Design the body of a plug-in drive tray: it guides the tray in its bay, carries the circuit board and closes the front. We need 20,000 a year.

Datum: middle of the width, front face, underside; x right, y rearwards, z up, in mm.
- Bay: sides 33.75 ±0.25 wide and 9.5 high. The front stops on the bay at y = 1, within a field 36 wide and 25 high. Keep clear of the connector beyond y = 106.5.
- Board: 31 wide, underside at z = 4, on standoffs at (12.4, 5.5), (−12.4, 6.7), (12.4, 99.4), (−12.4, 103.6). Their 2.2 shanks flare to 2.8 underneath. The board is open from x = −15.5 to 5, y = 26.5 to 90.5, for cooling.
- Handle ferrule: 4.3 shank at x = 9.7, z = 20.7, flared to 5.2 behind; pull 50 N.
- Lamps: x = 5, z = 3.75 and 6.4.
- Air: 0.6 l/s through the front; no opening passes a 3 mm ball.

The 50 N pull sits high on the front, so the faceplate is a cantilever from the floor. I make everything from one 1 mm sheet of quarter-hard 304 stainless, stamped in a progressive die, with inside bend radii of 1.

The front has 33 hexagonal vents, 2.25 across flats, with 1.2 webs that the punches can leave. The lowest row keeps 12.5 of metal: 6 × 50 × 10.5 / 12.5 = 252 MPa on average. Annealed sheet would yield; this temper yields at 515.

The faceplate is 35 × 24.3 overall, wider than the 33.75 channel, so it stops on the bay. It widens only above its bend, which keeps it free of the walls. Floor and walls end at 106.5 and 105.3, clear of the connector, with rounded corners.

A 16 × 30 window under the board's opening lets air reach the drive. Countersinks take the flared standoffs and ferrule flush. The ferrule's is only 5.2 across, to keep a web to the top edge.

The model, in FreeCAD:

```python
"""Carrier."""

import math

import FreeCAD as App
import Part
from FreeCAD import Vector

SHEET = 1
BEND_R = 1
BEND_OUT = BEND_R + SHEET
TRAY_W, WALL_H = 33.75, 9.5  # SFF-TA-1006 E1.S enclosure
FLOOR_W = TRAY_W - 2 * BEND_OUT
WALL_END, WALL_CORNER = 105.3, 2
FLOOR_END, FLOOR_CORNER = 106.5, 1.2
FACE_W, FACE_H, FACE_CORNER = 35, 24.3, 0.8
FACE_FOOT = 2.4  # the faceplate widens just above its bend
WINDOW_AT, WINDOW, WINDOW_R = (-4.3, 44), (16, 30), 2.5
VENT_AF, VENT_PITCH, VENT_RISE, VENT_LOW = 2.25, 3.45, 3, 10.2  # webs of 1.2 thicknesses between the vents
VENT_ROWS = [range(-9, 10, 2), range(-8, 9, 2), range(-9, 10, 2), (-8, -6, -4, 0)]  # in half pitches
VENTS = [(k * VENT_PITCH / 2, VENT_LOW + row * VENT_RISE) for row, ks in enumerate(VENT_ROWS) for k in ks]
ROUND_VENTS, ROUND_VENT_D = [(-3.1, 19.5), (3.1, 19.5)], 2
LAMP_X = 5
LAMP_ZS = (3.75, 6.4)
LAMP_WINDOW = (3, 1.4)
LAMP_WINDOW_R = 0.6
KNOB_AT, FERRULE_HOLE, SINK_D = (9.7, 20.7), 4.4, 5.2  # the countersink is small, to keep a web to the top edge
MOUNT_X = 12.4
MOUNTS = [(MOUNT_X, 5.5), (-MOUNT_X, 6.7), (MOUNT_X, 99.4), (-MOUNT_X, 103.6)]
STANDOFF_HOLE, STANDOFF_SINK = 2.2, 2.8  # its knurled shank is flared flush under the floor

X, Y, Z = Vector(1, 0, 0), Vector(0, 1, 0), Vector(0, 0, 1)


def block(width, length, height, y, z):
    """A box centred across the tray, that starts at y and z."""
    return Part.makeBox(width, length, height, Vector(-width / 2, y, z))


def edges_along(shape, axis):
    """The edges of the shape that run along the axis."""
    return [e for e in shape.Edges if abs(e.tangentAt(e.FirstParameter).dot(axis)) > 0.999]


def countersunk(hole_d, sink_d, at, direction):
    """The cutter of a 90 degree countersunk hole through the sheet, sunk at its start."""
    hole = Part.makeCylinder(hole_d / 2, SHEET, at, direction)
    return hole.fuse(Part.makeCone(sink_d / 2, 0, sink_d / 2, at, direction))


# floor and walls
inside = block(TRAY_W - 2 * SHEET, WALL_END - BEND_OUT, WALL_H, BEND_OUT, SHEET)
inside = inside.makeFillet(BEND_R, [e for e in edges_along(inside, Y) if e.CenterOfMass.z < WALL_H / 2])
carrier = block(TRAY_W, WALL_END - BEND_OUT, WALL_H, BEND_OUT, 0)
carrier = carrier.makeFillet(BEND_OUT, [e for e in edges_along(carrier, Y) if e.CenterOfMass.z < WALL_H / 2])
carrier = carrier.cut(inside)
wall_corners = [
    e
    for e in edges_along(carrier, X)
    if e.CenterOfMass.z > WALL_H - 0.01 and e.CenterOfMass.y > WALL_END - 0.01
]
carrier = carrier.makeFillet(WALL_CORNER, wall_corners)

tail = block(FLOOR_W, FLOOR_END - WALL_END + FLOOR_CORNER, SHEET, WALL_END - FLOOR_CORNER, 0)
tail = tail.makeFillet(FLOOR_CORNER, [e for e in edges_along(tail, Z) if e.CenterOfMass.y > WALL_END])

window = Part.makeBox(
    WINDOW[0], WINDOW[1], SHEET, Vector(WINDOW_AT[0] - WINDOW[0] / 2, WINDOW_AT[1] - WINDOW[1] / 2, 0)
)
window = window.makeFillet(WINDOW_R, edges_along(window, Z))

mounts = [countersunk(STANDOFF_HOLE, STANDOFF_SINK, Vector(x, y, 0), Z) for x, y in MOUNTS]
carrier = carrier.fuse(tail).removeSplitter().cut([window] + mounts)

# the faceplate and its bend
bend_start = Vector(-FLOOR_W / 2, BEND_OUT, BEND_OUT)
bend = (
    block(FLOOR_W, BEND_OUT, BEND_OUT, 0, 0)
    .common(Part.makeCylinder(BEND_OUT, FLOOR_W, bend_start, X))
    .cut(Part.makeCylinder(BEND_R, FLOOR_W, bend_start, X))
)
foot = block(FLOOR_W, SHEET, FACE_FOOT, 0, BEND_OUT)

vent_r = VENT_AF / 2 / math.cos(math.radians(30))
hexagon = [
    Vector(vent_r * math.cos(math.radians(30 + 60 * i)), 0, vent_r * math.sin(math.radians(30 + 60 * i)))
    for i in range(6)
]
vents = [
    Part.Face(Part.makePolygon([Vector(x, 0, z) + p for p in hexagon + hexagon[:1]])).extrude(Y * SHEET)
    for x, z in VENTS
]
round_vents = [Part.makeCylinder(ROUND_VENT_D / 2, SHEET, Vector(x, 0, z), Y) for x, z in ROUND_VENTS]
lamp_windows = []
for z in LAMP_ZS:
    lamp_window = block(LAMP_WINDOW[0], SHEET, LAMP_WINDOW[1], 0, z - LAMP_WINDOW[1] / 2)
    lamp_window = lamp_window.makeFillet(LAMP_WINDOW_R, edges_along(lamp_window, Y))
    lamp_windows.append(lamp_window.translated(X * LAMP_X))
knob_hole = countersunk(FERRULE_HOLE, SINK_D, Vector(KNOB_AT[0], SHEET, KNOB_AT[1]), -Y)

faceplate = block(FACE_W, SHEET, FACE_H - FACE_FOOT, 0, FACE_FOOT)
faceplate = faceplate.makeFillet(FACE_CORNER, edges_along(faceplate, Y))
faceplate = faceplate.fuse(foot).removeSplitter().cut(vents + round_vents + lamp_windows + [knob_hole])

result = carrier.fuse([bend, faceplate]).removeSplitter()
Part.show(result)
```
